A 0.33 g crawling robot pulls itself along a bench track by lengthening and shortening. This part is the track's body.

- Carry two live lanes of copper tape, 9.5 mm wide and 0.1 mm thick, side by side and insulated from each other at 12 V.
- The feet run 4.5 mm either side of the track's centreline. The rear feet are square-cut 0.5 mm wires; the front feet are runners of 2.3 mm outer radius. Each carries 0.8 mN.
- The robot's stroke is 12.5 mm. Each stroke must gain at least 5 mm, and a foot must resist sliding back about three times as hard as sliding forward, at a friction of 0.5.
- Contacts are up to 44 mm apart; travel is at least 50 mm.
- Two 0.9 mm leads leave at one end and get tugged.
- Room: 150 x 25 mm on a flat bench.
- 20 a year, with no tooling budget.

Sliding back has to be hard and sliding forward easy, so the top is a row of teeth with 7° ramps and 42° faces. The pitch is 7 mm: above the 5 mm wanted and safely inside the stroke. Sixteen teeth make 112 mm, which leaves nine whole steps beyond the 44 mm stance. One more steep face backs the last ramp.

It is printed in PLA, lying flat. Layers must be fine, because on a 7° ramp a 0.1 mm layer makes a step 0.8 mm long. Crests have a 0.5 mm radius and roots 0.3 mm, so that tape can be rubbed down over them.

Two tapes and a 1 mm gap make the width 20 mm. A ridge fills the gap, 0.1 mm high like the tape; each lane is laid against it.

At the lead end a flat land carries a 1.5 mm high rib. Its two 1.3 mm grooves leave 0.2 mm each side of a lead for hot-melt, which takes the pull.

The part in build123d (millimetres):

```python
"""Track base."""

from math import radians, tan
from build123d import *

PITCH = 7
TEETH = 16
RAMP_ANGLE, FACE_ANGLE = 7, 42  # a foot holds backward with three times the drag of the other end
CREST_R, ROOT_R = 0.5, 0.3
TRACK_W = 20
BASE_T = 2
RAIL_T, RAIL_GAP = 0.1, 1
RAIL_END = 3
TOOTH_H = PITCH / (1 / tan(radians(RAMP_ANGLE)) + 1 / tan(radians(FACE_ANGLE)))
FACE_RUN = TOOTH_H / tan(radians(FACE_ANGLE))
TOOTHED_L = TEETH * PITCH
LAND_L, CORNER_R = 14, 3
RIB_L, RIB_W, RIB_H, GROOVE_W, LEAD_IN = 6, 12, 1.5, 1.3, 0.3
LEAD_Y = 3


def tooth_line(start):
    """The base's top edge from x = start on; the steep faces look toward -x, and one more backs the last ramp."""
    corners = [p for k in range(TEETH + 1) for p in ((k * PITCH, BASE_T), (k * PITCH + FACE_RUN, BASE_T + TOOTH_H))]
    with BuildLine() as line:
        Polyline((start, BASE_T), *corners, (TOOTHED_L + RAIL_END, BASE_T + TOOTH_H))
        fillet(line.vertices().group_by(Axis.Y)[-1].sort_by(Axis.X)[:-1], CREST_R)
        fillet(line.vertices().group_by(Axis.Y)[0].sort_by(Axis.X)[1:], ROOT_R)
    return line.wire()


start, end = -LAND_L, TOOTHED_L + RAIL_END
top_edge = tooth_line(start)
from_left = (Align.MIN, Align.CENTER, Align.MIN)
with BuildPart() as base:
    with BuildSketch(Plane.XZ) as section:
        with BuildLine():
            add(top_edge)
            Polyline((start, BASE_T), (start, 0), (end, 0), (end, BASE_T + TOOTH_H))
        make_face()
    extrude(amount=TRACK_W / 2, both=True)
    fillet(base.edges().filter_by(Axis.Z).group_by(Axis.X)[0], CORNER_R)
    # a ridge along the middle, as high as the rails are thick: each is laid against it, and it keeps the poles apart
    extrude(Pos(Z=RAIL_T) * section.sketch, amount=RAIL_GAP / 2, both=True)
    # a rib with a groove for each lead takes their pull off the foil
    with Locations((start, 0, BASE_T)):
        Box(RIB_L, RIB_W, RIB_H, align=from_left)
        with GridLocations(0, 2 * LEAD_Y, 1, 2):
            Box(RIB_L, GROOVE_W, RIB_H, align=from_left, mode=Mode.SUBTRACT)
    chamfer(base.edges().filter_by(Axis.X).group_by(Axis.Z)[-1], LEAD_IN)

result = base.part
```
